This part leads litter from a sweeper's roller brush over the top and back into the hoppers. Seen from the side, with x forward from the rear axle and z up from the ground, the roller's axis is at (350, 143), its radius is 140, and it can rise by 60 or sink by 21.5 mm on arms that swing about (600, 215), which brings it 7 mm forward at its lowest. It throws at about 11 m/s.

The hopper wall's front face is at x = 191, and the tops of its openings are at z = 505. Side walls stand 616 apart. A cross tube begins at x = 510 between z = 340 and 380. This part's own front face also carries a rubber skirt on three M5 screws at z = 86, at y = 0 and ±250, and a 1.1 kg pump on two M5 screws at z = 165, y = -292 and -152. Wet grit; 150 a year.

Litter at 11 m/s should be turned, not stopped, so the hood is one sheet with a single large curve: straight up in front of the roller, round an inside radius of 210, then on a slight climb to the hopper wall. Its underside ends flush with the openings' tops at z = 505, so nothing catches there.

The inner face stands at x = 498, 8 mm from the bristles. With the roller fully down less than 1 mm is left, and the skirt's three rivet nuts, which reach in to x = 491, stand up to 2.5 mm into the bristles; soft bristles accept both. The outer face at x = 500 clears the cross tube.

It is S235, 2 mm thick, laser cut as a blank of about 616 x 630, bent, and welded between the side walls, which stiffen it. Two millimetres hold too little thread for M5, so the skirt gets 7 mm holes for rivet nuts, and the pump 5 mm holes for pressed-in studs. Powder coat follows the welding.

The part in build123d (millimetres):

```python
"""Hood."""

import math
from functools import cache
from build123d import *

UP = (0, 0, 1)
FRONT = (1, 0, 0)
LEFT = (0, 1, 0)
TUBE = (40, 2.5, 4)
FRAME_Y = 351
CHEEK_T, RIVET_NUT = 3, (7, 9)  # the thinner walls take rivet nuts M5: their hole and length
CHEEK_Y = FRAME_Y - TUBE[0] - CHEEK_T
BULKHEAD_X, HOOD_X, SHEET_T, TUNNEL_Z = 189, 498, 2, 70
PORT = (200, 110, 450)
HOOD_PROFILE = [(HOOD_X + 1, TUNNEL_Z), (HOOD_X + 1, 440), (BULKHEAD_X + SHEET_T + 0.3, PORT[2] + (PORT[1] + SHEET_T) / 2)]  # it ends flush with the port's top
HOOD_R = 210
SKIRT_SCREW_Z = 86
CROSS_SKIRT_SCREWS = (-250, 0, 250)
PUMP_AT = (-222, 165)
PUMP_SCREWS = [(-70, 0), (70, 0)]


def rounded_polygon(corners, inset=0):
    """A face from corners (u, v, radius), drawn in by inset."""
    with BuildSketch(mode=Mode.PRIVATE) as sketch:
        with BuildLine():
            Polyline([c[:2] for c in corners], close=True)
        make_face()
        for u, v, radius in sorted(corners, key=lambda c: c[2]):
            if radius:
                fillet(sketch.vertices().sort_by_distance((u, v, 0))[0], radius)
        if inset:
            offset(amount=-inset, kind=Kind.INTERSECTION)
    face = sketch.sketch.face()
    return face if face.normal_at().Z > 0 else -face


def shifted(points, distances, closed=True):
    """The corners of a polygon whose edges have each moved to their right by a distance."""
    points = [Vector(p[0], p[1]) for p in points]
    ends = points[1:] + points[:1] if closed else points[1:]
    normals = [(b - a).normalized().cross(Vector(UP)) for a, b in zip(points, ends)]
    corners = []
    for k, point in enumerate(points):
        i, j = (k - 1, k) if closed else (max(k - 1, 0), min(k, len(normals) - 1))
        n, m, d, e = normals[i], normals[j], distances[i], distances[j]
        turn = n.X * m.Y - n.Y * m.X
        move = n * d if abs(turn) < 1e-9 else Vector(d * m.Y - e * n.Y, e * n.X - d * m.X) / turn
        corners.append(((point + move).X, (point + move).Y))
    return corners


def bent(line, thickness, radius):
    """The section of a sheet along its middle line, with one inside radius at the bends."""
    turns = [0, *(math.copysign(1, (b[0] - a[0]) * (c[1] - b[1]) - (b[1] - a[1]) * (c[0] - b[0])) for a, b, c in zip(line, line[1:], line[2:])), 0]
    right, left = ([(*p, abs(turn) * (radius + thickness * (turn == side))) for p, turn in zip(shifted(line, [side * thickness / 2] * len(line), False), turns)] for side in (1, -1))
    return rounded_polygon(right + left[::-1])


def seat(origin, axis=UP, x=None):
    """A place whose z runs along axis."""
    return Plane(Vector(origin), x or (FRONT if abs(Vector(axis).normalized().X) < 0.7 else LEFT), axis).location


def at_y(y):
    """The plane across y, with u along x and v along z; its normal is -y."""
    return Plane.XZ.offset(-y)


def drill(places, diameter, depth):
    """Holes along the z of each place, to that depth both ways, in the part being built."""
    with Locations(*places):
        Hole(diameter / 2, depth)


@cache
def make_hood():
    """Leads what the roller throws up over it and back into the hopper."""
    with BuildPart() as hood:
        extrude(at_y(0) * bent(HOOD_PROFILE, SHEET_T, HOOD_R), CHEEK_Y, both=True)
        drill([seat((HOOD_X, y, SKIRT_SCREW_Z), FRONT) for y in CROSS_SKIRT_SCREWS], RIVET_NUT[0], 6)
        drill([seat((HOOD_X, PUMP_AT[0] + u, PUMP_AT[1] + v), FRONT) for u, v in PUMP_SCREWS], 5, 6)
    return hood.part


result = make_hood()
```
